This part links the two stages of a toy motor's planetary gearbox: it carries the first stage's planets and drives the second stage's. Two to a toy, 100,000 a year.

Heights are from the tip of the motor's shaft, which is 2 mm in diameter, comes down the centre and turns faster than this part:
- second-stage carrier, under the sun: its plate's top at −0.15
- second-stage planets: height 0.4 to 3.0
- first-stage planets: 5.0 to 7.6, with 2.6 mm bores
- motor pinion: from 4.7 up
- lid: at 7.8

All planets are PA6, with 12 teeth of module 0.6 and a 25° pressure angle. Three per stage stand 6.3 mm from the centre. The second stage needs a 9-tooth sun. The ring gear's tips leave 18.9 mm.

It passes on 0.032 N m at stall and turns at up to 1,820 rpm, with little grease.

Sun and carrier turn together, so I mould them as one piece. Acetal runs well against PA6 planets, and injection moulding gives the small teeth at no extra cost.

Between the lower planets and the pinion there are 1.7 mm. A plate 1.2 mm thick and 16.4 mm in diameter fits there with 0.25 mm on each side. Three pins of 2.4 mm carry the planets; at stall each takes 0.032 / (3 × 0.0063) = 1.7 N. A shoulder 0.4 mm high at each pin's foot lifts the planet off the plate, so it rubs only on a small ring. The pins end 0.25 mm under the lid.

The 9-tooth sun hangs below and covers the full width of its planets. The motor's shaft runs through a bore of 2.35 mm that narrows to about 2.24 mm, so it has at least 0.12 mm of room all round. That still leaves 0.84 mm of wall under the teeth.

CAD program (CadQuery, mm):

```python
"""Sun carrier. The motor's shaft runs freely through it; the shaft's tip is at z = 10, and z points up to the motor."""

import math
import cadquery as cq

SUN = 9
PLANET = 12
PLANET_MODULE = 0.6
PLANET_FACE = 2.6
PLANET_PIN = 2.4
CARRIER_D = 16.4
CARRIER_T = 1.2
PLANET_SEAT, PLANET_SEAT_H = 3.4, 0.4  # each planet runs on a shoulder of its pin
STAGE_2 = 10
STAGE_1 = 14.6
CAN_SHAFT = 2


def sin(degrees):
    return math.sin(math.radians(degrees))


def cos(degrees):
    return math.cos(math.radians(degrees))


def tan(degrees):
    return math.tan(math.radians(degrees))


def polar(radius, degrees):
    return radius * cos(degrees), radius * sin(degrees)


def post(diameter, start, end):
    """A drafted round post, or the core of a hole, that narrows from z = start to z = end."""
    tip = diameter / 2 - abs(end - start) * tan(0.7)
    return (
        cq.Workplane("XZ")
        .polyline([(0, start), (diameter / 2, start), (tip, end), (0, end)])
        .close()
        .revolve(360, (0, 0, 0), (0, 1, 0))
    )


def peg(diameter, start, end, lead=0.2):
    """A straight round pin with a lead-in at its tip."""
    return (
        cq.Workplane("XY", origin=(0, 0, start))
        .circle(diameter / 2)
        .extrude(end - start)
        .faces(">Z")
        .edges()
        .chamfer(lead)
    )


def toothed(plane, teeth, root, flank):
    """A gear's outline with a tooth on +x; flank is three (radius, half angle of the tooth) from foot to tip."""
    (foot_r, foot), (mid_r, mid), (tip_r, tip) = flank
    outline = plane.moveTo(*polar(root, foot - 360 / teeth))
    for k in range(teeth):
        middle = k * 360 / teeth
        outline = (
            outline.lineTo(*polar(root, middle - foot))
            .lineTo(*polar(foot_r, middle - foot))
            .threePointArc(polar(mid_r, middle - mid), polar(tip_r, middle - tip))
            .lineTo(*polar(tip_r, middle + tip))
            .threePointArc(polar(mid_r, middle + mid), polar(foot_r, middle + foot))
            .lineTo(*polar(root, middle + foot))
        )
    return outline.close()


def spur(plane, teeth, addendum=0.85, dedendum=1.1, backlash=0.06, module=PLANET_MODULE):
    """Stub involute teeth, with a pressure angle of 25 degrees."""
    pitch = teeth * module / 2
    base, root, tip = pitch * cos(25), pitch - dedendum * module, pitch + addendum * module

    def involute(r):
        return math.tan(math.acos(base / r)) - math.acos(base / r)

    def half_angle(r):
        return 90 / teeth + math.degrees(involute(pitch) - involute(r) - backlash / 2 / pitch)

    return toothed(plane, teeth, root, [(r, half_angle(r)) for r in (base, (base + tip) / 2, tip)])


ORBIT = (SUN + PLANET) * PLANET_MODULE / 2


def carrier_plate(top):
    """A plate that ends at z = top, with the three planets' pins on it."""
    plate = cq.Workplane("XY", origin=(0, 0, top)).circle(CARRIER_D / 2).extrude(-CARRIER_T)
    pin = (
        post(PLANET_SEAT, top, top + PLANET_SEAT_H)
        .union(peg(PLANET_PIN, top, top + PLANET_SEAT_H + PLANET_FACE + 0.1))
        .translate((ORBIT, 0, 0))
    )
    for angle in (0, 120, 240):
        plate = plate.union(pin.rotate((0, 0, 0), (0, 0, 1), angle))
    return plate


sun = spur(cq.Workplane("XY", origin=(0, 0, STAGE_2)), SUN).extrude(STAGE_1 - 1 - STAGE_2)

result = (
    carrier_plate(STAGE_1 - 0.15)
    .union(sun)
    .cut(post(CAN_SHAFT + 0.35, STAGE_2, STAGE_1))
)
```
